- A manipulator pole comes apart in two halves for transport. This part draws the halves together and is worked by hand.
- Datum: the plane where the halves meet.
- Front half: an external M52 × 1.5 thread, 14 mm long from the datum, then a relief 4 mm long and 49.8 mm across, then a plain 52 mm body.
- Rear half: a flange 49.5 mm across and 4 mm thick behind the datum, then a 45 mm tube.
- A pilot between the halves carries all bending, and a dowel stops them turning. What remains is the operator's push and pull, up to 350 N.
- It stays on the rear half when the pole is apart.
- Rain, dirt and gloves; 600 a year.

At 350 N, strength hardly matters, so the hand sets the size. The nut is 59 mm across and 44 mm long. Its thread needs only 14 mm; the rest is a skirt that runs forward over the plain body, bored 52.6 mm to clear it, and gives a glove the length to hold. A wet glove slips on a smooth outside, though: drawing the joint up to 350 N takes about 2.9 N m at a friction of 0.15, while a hand that squeezes with 150 N at a friction of 0.2 gives 2 × 150 N × 0.2 × 29.5 mm = 1.8 N m. So twelve lengthwise flutes, 6 mm wide and 1.2 mm deep, are milled into the outside from end to end. The missing 1.1 N m is 37 N at the rim, or about 6 N on each of six flutes under the hand, and the glove pushes that on their upright sides, 1 mm high, instead of by friction. The flutes leave at least 2 mm of wall.

At the rear a 4 mm lip, bored 45.3 mm, slides on the tube and bears on the back of the flange over about 2 mm all round. The same lip keeps the nut captive when the pole is apart.

The thread has a clear bore on both sides, so the tool runs out freely. A shallow groove, 4 mm wide, goes round the outside; 2.2 mm of wall remains under it at the thinnest place, and 2 mm where a flute crosses it.

Turning from 6061-T6 tube wastes little metal. The nut is anodised against weather.

CAD program (CadQuery, mm):

```python
"""Coupling nut."""

import cadquery as cq

LEAD = 0.5
MAIN = (45, 41)
SLEEVE_D = 52
SLEEVE_THREAD = 14
UNION_D = 59
UNION_L = 44
UNION_LIP = 4
UNION_GROOVE = (13, 17)
UNION_FLUTES = (12, 6, 1.2)  # lengthwise, for a wet glove: number, width and depth
FLANGE_T = 4

r, rear, major, (a, b) = UNION_D / 2, -FLANGE_T - UNION_LIP, SLEEVE_D / 2, UNION_GROOVE
bore, relief, front = MAIN[0] / 2 + 0.15, major + 0.3, rear + UNION_L

body = (
    cq.Workplane("XZ")
    .polyline([
        (bore, rear + LEAD), (bore + LEAD, rear),
        (r - 2, rear), (r, rear + 2),
        (r, a), (r - 1, a), (r - 1, b), (r, b),
        (r, front - 1.5), (r - 1.5, front),
        (relief + LEAD, front), (relief, front - LEAD),
        (relief, SLEEVE_THREAD), (major, SLEEVE_THREAD),
        (major, -1), (relief, -1),
        (relief, -FLANGE_T), (bore, -FLANGE_T),
    ])
    .close()
    .revolve(360, (0, 0, 0), (0, 1, 0))
)

count, width, depth = UNION_FLUTES
flutes = (
    cq.Workplane("XY", origin=(0, 0, rear))
    .polarArray(r, 0, 360, count)
    .rect(2 * depth, width)
    .extrude(UNION_L)
)

result = body.cut(flutes)
```
